A grinding spindle hangs by its flange on three adjustable supports. Turning one tilts the wheel slightly and so corrects the wafer's thickness profile. Design the support.

- The three stand on a circle of radius 108 round the spindle.
- Below: an iron holder's flat top, from radius 93 to 134.
- Above, 10 higher: the spindle's stainless flange. It is threaded M20 x 0.5, 13 deep from below.
- An M12 screw passes down through flange and support into the holder, and clamps them. Estimated preload: 84 mm² x 300 MPa = 25 kN.
- With that screw eased, a technician turns the support from the side, inside the gap of 10.
- One degree of turn may tilt the wheel by no more than 1.5 µm over a wafer's radius of 150.
- Room in the gap: 36 across, between the spindle's body and the flange's edge.
- Annual quantity: 180.

One degree on a pitch of 0.5 lifts the flange by 1.39 µm. The line through the other two supports lies 162 away, so over 150 that makes 1.39 x 150 / 162 = 1.3 µm, within the limit.

The support is a hollow screw with a head. The head is 30 across, the largest that still lies wholly on the holder's face, and 8 high, which leaves 2 of the gap for adjustment. Six holes of 4 round it take a tommy bar, so a new grip comes every 60°. The bore of 13 passes the M12 screw.

The weakest place is the relief of 19 between head and thread: 25,000 N / 151 mm² = 166 MPa. Cast tin bronze yields at about 150, so I chose the stronger aluminium bronze. Stainless on stainless could seize in so fine a thread, and bronze avoids that.

A round part with a thread and a bore is turned, threaded and parted off from bar. The tommy-bar holes are drilled afterwards.

CAD program (OpenSCAD, mm):

```openscad
// Tilt spacer.

$fn = 96;

TILT_THREAD = 20;
TILT_HEAD = 8;
TILT_SPAN = [10, 20];

start = TILT_SPAN[0];
end = TILT_SPAN[1];

// Revolves corners (diameter, z) about z.
module turned(points) {
    rotate_extrude()
        polygon([for (p = points) [p[0] / 2, p[1]]]);
}

module bore(d, z0, z1) {
    translate([0, 0, z0])
        cylinder(d = d, h = z1 - z0);
}

difference() {
    turned([
        [13, 0],
        [30, 0],
        [30, TILT_HEAD],
        [TILT_THREAD - 1, TILT_HEAD],
        [TILT_THREAD - 1, start],
        [TILT_THREAD, start],
        [TILT_THREAD, end - 0.5],
        [TILT_THREAD - 1, end],
        [13, end]
    ]);

    for (a = [0:60:300])
        rotate([0, 0, a])
            translate([0, 0, TILT_HEAD / 2])
                rotate([0, 90, 0])
                    bore(4, 10, 16);
}
```
